Wheel centre for a small toy car, three per car and 60,000 a year. Datum: the hub's inner face, with distances outward along the axle. A soft tyre covers 0.8 to 14.8 mm. It has a bead 2.8 mm wide at each side, with a 16.9 mm bore, and between the beads a hollow of 23.4 mm diameter. The wheel sits on a cross axle, 4.75 mm over the tips with 1.8 mm ribs, whose end lies at 11.9 mm on the driven wheels. On the front wheel the axle runs on, and a bush of 7.4 mm diameter surrounds it from 8.0 mm outward. A child must be able to push the wheel on, and it must not work loose at 900 rpm. Loads are 20 N on the tread when someone leans on the car right above the front wheel, and 9 N mm of torque. Two mould slides are the limit.

The tyre touches its wheel only at two beads, so I leave out the drum between them. Two discs, 1.1 mm thick, stand on the hub and on the well beyond it, and each carries a bead seat of 17.4 mm. The beads are stretched by 3 % and grip. The discs are 19.6 mm across and stand inside the tyre's hollow, so the tyre can't slide off to either side. Two slides form the waist between the discs.

The hub is 7.8 mm long and ends before the front wheel's bush. From there a well of about 8 mm diameter opens outward; it clears the bush and takes the driven axle's end.

ABS is stiff enough for 20 N and takes colour well. The discs stiffen the hub, so its pads pinch the axle by only 0.04 mm. I expect about 17 N to push the wheel on, to be tested. Double spokes on the inner side and six 1.5 mm holes in the outer disc give it the look of a wheel.

CAD program (build123d, mm):

```python
"""Rim. z = 0 is the hub's face on the spoke side; the dish opens toward +z."""

from math import radians, tan
from build123d import *

DRAFT = 0.5
CROSS_D, CROSS_RIB, CROSS_FILLET = 4.75, 1.8, 0.4
CROSS_PLAY, CROSS_GRIP, CROSS_RAMP = 0.05, 0.08, 1.8  # a cross hole is clear, but for two pads that pinch one pair of the axle's tips
CROSS_FLARE, CROSS_MOUTH = 0.2, 1.2  # its mouths are so much larger, over this length
HUB_L = 7.8
TYRE_W = 14.0
RIM_D, DISH_D, BEAD_W = 17.4, 15.0, 2.8
RIM_LIP_D, RIM_LIP_DEPTH = 16.0, 0.5
RIM_FLANGE_D, RIM_WEB, RIM_CONE = 19.6, 1.1, 0.2
HUB_D, HUB_PROUD = 7.2, 0.8
RIM_GRIP = 0.04  # the disc stiffens a rim's hub, so its pads pinch less: it slides on with about 17 N
WELL_D, WELL_WALL = 8.0, 1.0
BOLT_HOLES, BOLT_D, BOLT_CIRCLE_D, BOLT_ANGLE = 6, 1.5, 11.8, 15.0
SPOKE_RIB, SPOKE_GAP, SPOKE_SUNK = 0.9, 1.0, 0.4
BELOW = (Align.CENTER, Align.CENTER, Align.MAX)


def level(z):
    return Plane.XY.offset(z)


def cross(less=0.0):
    """Section of the standard cross axle, smaller by `less` across its tips and ribs."""
    with BuildSketch() as s:
        Rectangle(2 * CROSS_D, CROSS_RIB - less)
        Rectangle(CROSS_RIB - less, 2 * CROSS_D)
        fillet(s.vertices().sort_by_distance((0, 0, 0))[:4], CROSS_FILLET + less / 2)
        Circle((CROSS_D - less) / 2, mode=Mode.INTERSECT)
    return s.sketch


def cross_hole(z0, z1, grip=CROSS_GRIP):
    """A cross hole with a lead-in at both mouths. Its two pads spring the hub oval, so that it slides on by hand and stays."""
    waist, mouth, pad = cross(-CROSS_PLAY), cross(-CROSS_FLARE), (CROSS_D - grip) / 2
    with BuildPart() as pads:
        with BuildSketch(Plane.XZ):
            Polygon((pad + 2 * CROSS_FLARE, z0), (pad + 2 * CROSS_FLARE, z1), (pad, z1 - CROSS_RAMP), (pad, z0 + CROSS_RAMP), align=None)
        revolve(axis=Axis.Z)
        Box(2 * CROSS_D, CROSS_RIB + 2 * CROSS_FLARE, 2 * HUB_L, mode=Mode.INTERSECT)
    with BuildPart() as p:
        loft([level(z0) * mouth, level(z0 + CROSS_MOUTH) * waist], ruled=True)
        extrude(level(z0 + CROSS_MOUTH) * waist, amount=z1 - z0 - 2 * CROSS_MOUTH, dir=(0, 0, 1))
        loft([level(z1 - CROSS_MOUTH) * waist, level(z1) * mouth], ruled=True)
        add(pads.part, mode=Mode.SUBTRACT)
    return p.part


RIM_FACE = HUB_PROUD + TYRE_W
RIM_WEBS = (HUB_PROUD + BEAD_W, RIM_FACE - BEAD_W)  # outer faces of the two discs

hole, (inner, outer), slope = cross_hole(0, HUB_L, RIM_GRIP), RIM_WEBS, tan(radians(2 * DRAFT))
well_r, well_floor, lean = WELL_D / 2 + WELL_WALL, HUB_L - RIM_WEB, BEAD_W * slope
with BuildPart() as p:
    with BuildSketch(Plane.XZ):
        Polygon(
            (0, 0), (HUB_D / 2 - inner * slope, 0), (HUB_D / 2, inner),  # hub
            (DISH_D / 2 - lean, inner), (DISH_D / 2, HUB_PROUD), (RIM_D / 2, HUB_PROUD), (RIM_D / 2 + lean, inner),  # inner bead seat
            (RIM_FLANGE_D / 2, inner), (RIM_FLANGE_D / 2, inner + RIM_WEB), (HUB_D / 2, inner + RIM_WEB + RIM_CONE),  # inner disc
            (HUB_D / 2, well_floor - RIM_CONE), (well_r, well_floor), (well_r, outer - RIM_WEB - RIM_CONE),  # waist
            (RIM_FLANGE_D / 2, outer - RIM_WEB), (RIM_FLANGE_D / 2, outer),  # outer disc
            (RIM_D / 2 + lean, outer), (RIM_D / 2, RIM_FACE), (RIM_LIP_D / 2, RIM_FACE),  # outer bead seat
            (DISH_D / 2, RIM_FACE - RIM_LIP_DEPTH), (DISH_D / 2 - lean, outer),  # dish
            (WELL_D / 2, outer), (WELL_D / 2 - (outer - HUB_L) * slope, HUB_L), (0, HUB_L),  # well round the axle's end
            align=None,
        )
    revolve(axis=Axis.Z)
    with BuildSketch(level(inner)):  # six shallow double spokes
        with PolarLocations(0, BOLT_HOLES // 2, BOLT_ANGLE, 180), GridLocations(0, SPOKE_GAP + SPOKE_RIB, 1, 2):
            Rectangle(RIM_LIP_D, SPOKE_RIB)
    extrude(amount=HUB_PROUD + SPOKE_SUNK - inner)
    with Locations((0, 0, outer)), PolarLocations(BOLT_CIRCLE_D / 2, BOLT_HOLES, BOLT_ANGLE):
        Cylinder(BOLT_D / 2, RIM_WEB + 2 * RIM_CONE, align=BELOW, mode=Mode.SUBTRACT)
    add(hole, mode=Mode.SUBTRACT)

result = p.part
```
